This piece holds one drive wheel's gearmotor in an indoor robot and rides 13 mm up and down on two upright 14 mm rods, 120 mm apart and 5 mm inboard of the motor's flange face, in bought flanged bushes (16 mm outside, 12 mm long) whose flanges seat 15 and 75 mm above the axle. The motor is 80 mm square with its middle 15 mm above the axle, has a 34 mm pilot round the axle and four M5 threads on a 94 mm circle about its middle, at 45 degrees; the wheel runs 11 mm outboard of the flange face, and below the bushes everything passes a slot 90 mm wide. The floor pushes up with at most 290 N, 29 mm outboard of that face, and 400 are needed a year.

The rods only slide freely if both bores are parallel and the motor's face is true to them, so I mill all of it from one block of 6061-T6. A casting would need the same machining afterwards.

A 6 mm web carries the motor. With 2.75 mm screw heads on it, 2.25 mm remains to the wheel. Up to 15 mm above the axle the web is 80 mm wide, 5 mm clear of the slot on each side. Above that it widens to 148 mm, with an ear at each end for a rod. Each ear is 22 mm thick round the 16 mm bore, which leaves 3 mm of wall on its thin sides. The motor stands between the ears in an 81 mm gap.

The bores are 60 mm long with a bush in each end, about 50 mm between centres. The floor's 290 N x 34 mm = 9.9 N m then puts about 100 N on each bush, or 0.6 MPa.

All four bore ends have a chamfer of 1.5 mm at 45 degrees, so that the bushes' flanges seat flat. A wrapped bush has a radius of about 1 mm under its flange: a chamfer of 0.5 mm, enough to start the bush, would be 0.5 mm too small to clear it. The larger one still leaves the flange a seat 1.5 mm wide all round.

The part in FreeCAD (millimetres):

```python
"""Motor carrier."""

import math
import FreeCAD as App
import Part
from FreeCAD import Vector

MOTOR_W = 80
MOTOR_RISE = 15
MOTOR_CIRCLE = 94
MOTOR_PILOT = 34
CARRIER_W, CARRIER_WEB, CARRIER_BACK, CARRIER_Y, CARRIER_EAR, CARRIER_CORNER = 148, 6, 16, (-27, 75), 15, 7
ROD_PITCH = 120
ROD_IN = 5
BUSH_D = 16
BUSH_CHAMFER = 1.5  # clears the radius under a bush's flange
GUIDE_L = CARRIER_Y[1] - CARRIER_EAR
AHEAD = Vector(0, -1, 0)


def circle_of(d, count, start=0):
    return [(d / 2 * math.cos(a), d / 2 * math.sin(a)) for a in (math.radians(start + 360 * k / count) for k in range(count))]


def block(x, y, z):
    """A box between the pairs x, y and z; a single number is a width about the middle."""
    (x0, x1), (y0, y1), (z0, z1) = (sorted(v) if isinstance(v, tuple) else (-v / 2, v / 2) for v in (x, y, z))
    return Part.makeBox(x1 - x0, y1 - y0, z1 - z0, Vector(x0, y0, z0))


MOTOR_HOLES = [(x, y + MOTOR_RISE) for x, y in circle_of(MOTOR_CIRCLE, 4, 45)]
# x, y and corner radius
CARRIER_OUTLINE = [(-CARRIER_W / 2, CARRIER_Y[1], 2), (-CARRIER_W / 2, CARRIER_EAR, 2), (-MOTOR_W / 2, CARRIER_EAR, CARRIER_CORNER), (-MOTOR_W / 2, CARRIER_Y[0], 4),
                   (MOTOR_W / 2, CARRIER_Y[0], 4), (MOTOR_W / 2, CARRIER_EAR, CARRIER_CORNER), (CARRIER_W / 2, CARRIER_EAR, 2), (CARRIER_W / 2, CARRIER_Y[1], 2)]
CARRIER_SLOT, CARRIER_PILOT = MOTOR_W + 1, MOTOR_PILOT + 0.2

# z is the wheel's axle, y is up
points = [Vector(x, y, -CARRIER_BACK) for x, y, r in CARRIER_OUTLINE]
part = Part.Face(Part.makePolygon(points + points[:1])).extrude(Vector(0, 0, CARRIER_BACK + CARRIER_WEB))
for x, y, r in CARRIER_OUTLINE:
    corner = Vector(x, y, (CARRIER_WEB - CARRIER_BACK) / 2)
    part = part.makeFillet(r, [e for e in part.Edges if e.CenterOfMass.distanceToPoint(corner) < 0.001])

part = part.cut(block(CARRIER_SLOT, 200, (-CARRIER_BACK, 0)))
part = part.cut(block(CARRIER_SLOT + 2 * CARRIER_CORNER, (CARRIER_Y[0], CARRIER_EAR), (-CARRIER_BACK, 0)))
part = part.cut(Part.makeCylinder(CARRIER_PILOT / 2, CARRIER_WEB))
for x, y in MOTOR_HOLES:
    part = part.cut(Part.makeCylinder(5.5 / 2, CARRIER_WEB, Vector(x, y, 0)))
part = part.cut(Part.makeCone(CARRIER_PILOT / 2 + 0.5, CARRIER_PILOT / 2, 0.5))
for x in (ROD_PITCH / 2, -ROD_PITCH / 2):
    top = Vector(x, CARRIER_Y[1], -ROD_IN)
    part = part.cut(Part.makeCylinder(BUSH_D / 2, GUIDE_L, top, AHEAD))
    part = part.cut(Part.makeCone(BUSH_D / 2 + BUSH_CHAMFER, BUSH_D / 2, BUSH_CHAMFER, top, AHEAD))
    part = part.cut(Part.makeCone(BUSH_D / 2, BUSH_D / 2 + BUSH_CHAMFER, BUSH_CHAMFER, top + AHEAD * (GUIDE_L - BUSH_CHAMFER), AHEAD))

result = part.removeSplitter()
Part.show(result)
```
